A dome of four bent tubes carries the drone's electronics. Please design the foot joint for one tube; the yearly need is 40.

The joint stands on the flat top of a 36 mm square block. From that seat, the tube's pin is level and 32 mm up. The tube ends in a flat eye, 6 mm thick, with a nose of 11 mm radius, and rises at about 70 degrees. The pin is an 8 mm shoulder screw with a 20 mm shoulder. Its nut must clamp on the joint and not on the shoulder's end.

An M8 screw comes up through the block, on the centre, and reaches 14 mm above the seat at two feet and 18 mm at the other two. At those two it also carries half of the battery and controller holders, 0.8 kN in a hard landing. Someone may lean on the dome: 300 N along the tube.

The joint is a small fork, milled from a 7075 block of 24 x 22 mm, 44 mm high. The 22 mm across the cheeks is 2 mm more than the screw's shoulder, so the nut bears on the cheek. The slot is 6.1 mm wide, and the nut closes its 0.1 mm of play onto the eye.

The slot's floor is 19 mm above the seat. That is 13 mm below the pin, so the 11 mm nose clears it by 2 mm, and the longer screw still ends 1 mm short of the eye's space.

The M8 thread is cut from below and runs on into the slot, so the tap leaves full threads all the way. The longer screws, which take the 0.8 kN, have 18 mm of engagement, which is plenty. The pin's hole is reamed to 8.1 mm through both cheeks in one pass.

The part in OpenSCAD (millimetres):

```openscad
// Clevis.

$fn = 96;

PIN_HOLE = 8.1;
FORK_W = 22;
FORK_SLOT = 6.1;
CLEVIS_L = 24;
CLEVIS_H = 44;
CLEVIS_PIN = 32;
CLEVIS_ROOT = 19;
RUN_ON = 2.5;
eps = 0.01;

// The room of a tapped blind hole that runs from z = 0 upward, with the drill's point.
module blind_thread(d, core, depth, drilled) {
    point = core / 2 / tan(70);
    rotate_extrude()
        polygon([
            [0, -eps], [d / 2, -eps], [d / 2, depth],
            [core / 2, depth], [core / 2, drilled], [0, drilled + point]
        ]);
}

difference() {
    linear_extrude(CLEVIS_H)
        offset(r = 3) offset(delta = -3)
            square([CLEVIS_L, FORK_W], center = true);

    blind_thread(8, 6.8, CLEVIS_ROOT + RUN_ON, CLEVIS_ROOT + 2 * RUN_ON);  // M8, tapped on into the slot

    translate([-CLEVIS_L / 2 - eps, -FORK_SLOT / 2, CLEVIS_ROOT])
        cube([CLEVIS_L + 2 * eps, FORK_SLOT, CLEVIS_H]);

    translate([0, 0, CLEVIS_PIN])
        rotate([90, 0, 0])
            cylinder(d = PIN_HOLE, h = FORK_W + 2 * eps, center = true);
}
```
